This wall parts an incubator's sample chamber from the air duct behind it. The duct's fan draws air in through it and must return the air near the floor. Heights are from the chamber floor, widths from its middle, depths from its back wall.

- Chamber: 530 mm wide, 730 high, corners of 30 mm radius.
- Four posts, tapped M4, end at depth 70, at ±240 wide and 115 and 635 high.
- Fan: axis 547 high, 185 mm diameter, blade tips at depth 37. Fingers must not reach it (ISO 13857).
- Cooling coil: front at depth 64. Plates beside it end at ±247, and no air should slip past them.
- Melt-water gutter: its rim reaches 57 high.
- Fittings on the side walls leave 506 mm for bringing the wall in.

The air is damp, at 4 to 60 °C, and the wall is wiped with 70% ethanol. We need 1000 a year.

Air has to enter at the fan and leave at the floor, with no short cut. I make the wall 500 mm wide, which passes the 506 mm with 3 mm each side, and give each side a 69 mm flange. The flanges stop 1.8 mm from the back wall and about 2 mm from the coil's plates.

The intake is a round field of 65 slots, 25 × 8 mm, centred on the fan. Slots 8 mm high call for 20 mm of distance; the blades run 33 mm behind. The 58 outlet slots can be 10 mm high, as they lie over 300 mm below the blades.

The top 4.5 mm narrows to 470 mm, because the full width would hit the rounded corners. The lower edge clears the gutter by at least 2 mm.

The sheet is 0.8 mm stainless 304, which takes damp and ethanol. A turret punch makes 123 slots with two tools; two bends finish it.

CAD program (CadQuery, mm):

```python
"""Baffle. Z counts up from the ground, with the chamber's floor at 413; Y counts back from the wall's front face, but BAFFLE_Y and BACK_Y from the cabinet's front."""

import cadquery as cq

SS = 0.8
MID_Z = 778
CLEAR = 4.5
SLOT = (25, 10)
SLOT_PITCH = (30, 15)
CH_W, CH_H, COVE, BAFFLE_Y, BACK_Y = 530, 730, 30, 390, 460
FAN_Z = 960
INTAKE_R = 100
INTAKE_SLOT = (25, 8)  # ISO 13857 asks 20 mm behind it; the blades run 33 mm behind
BAFFLE_W, BAFFLE_Z, BAFFLE_GAP, OUTLET_Z = 500, 472, 1.5, 508
POSTS = [(x, MID_Z + z) for x in (-240, 240) for z in (-250, 270)]
CEILING = MID_Z + CH_H / 2


def block(width, y, depth, z, height):
    return cq.Workplane("XY", origin=(0, y, z)).box(width, depth, height, centered=(True, False, False))


def drill(points, d, reach=6):
    return cq.Workplane("XZ").pushPoints(points).circle(d / 2).extrude(reach, both=True)


def pierce(points, size, reach=6):
    return cq.Workplane("XZ").pushPoints(points).rect(*size).extrude(reach, both=True)


def bricks(x, z, columns, rows):
    """The middles of a field of slots, each second row set off by half a pitch and one slot shorter."""
    return [(x + (i - (columns - row % 2 - 1) / 2) * SLOT_PITCH[0], z + (row - (rows - 1) / 2) * SLOT_PITCH[1])
            for row in range(rows) for i in range(columns - row % 2)]


deep, shoulder = BACK_Y - BAFFLE_Y - 1, CEILING - 6
height = shoulder - BAFFLE_Z
outside = block(BAFFLE_W, 0, deep, BAFFLE_Z, height).edges("|Z and <Y").fillet(2 * SS)
inside = block(BAFFLE_W - 2 * SS, SS, deep - SS, BAFFLE_Z, height).edges("|Z and <Y").fillet(SS)
intake = [(x, z) for x, z in bricks(0, 0, 7, 13) if (abs(x) + SLOT[0] / 4) ** 2 + z ** 2 < INTAKE_R ** 2]

result = (
    outside.cut(inside)
    .union(block(CH_W - 2 * COVE, 0, SS, shoulder, CEILING - BAFFLE_GAP - shoulder))
    .cut(pierce([(x, FAN_Z + z) for x, z in intake], INTAKE_SLOT))
    .cut(pierce(bricks(0, OUTLET_Z, 15, 4), SLOT))
    .cut(drill(POSTS, CLEAR))
)
```
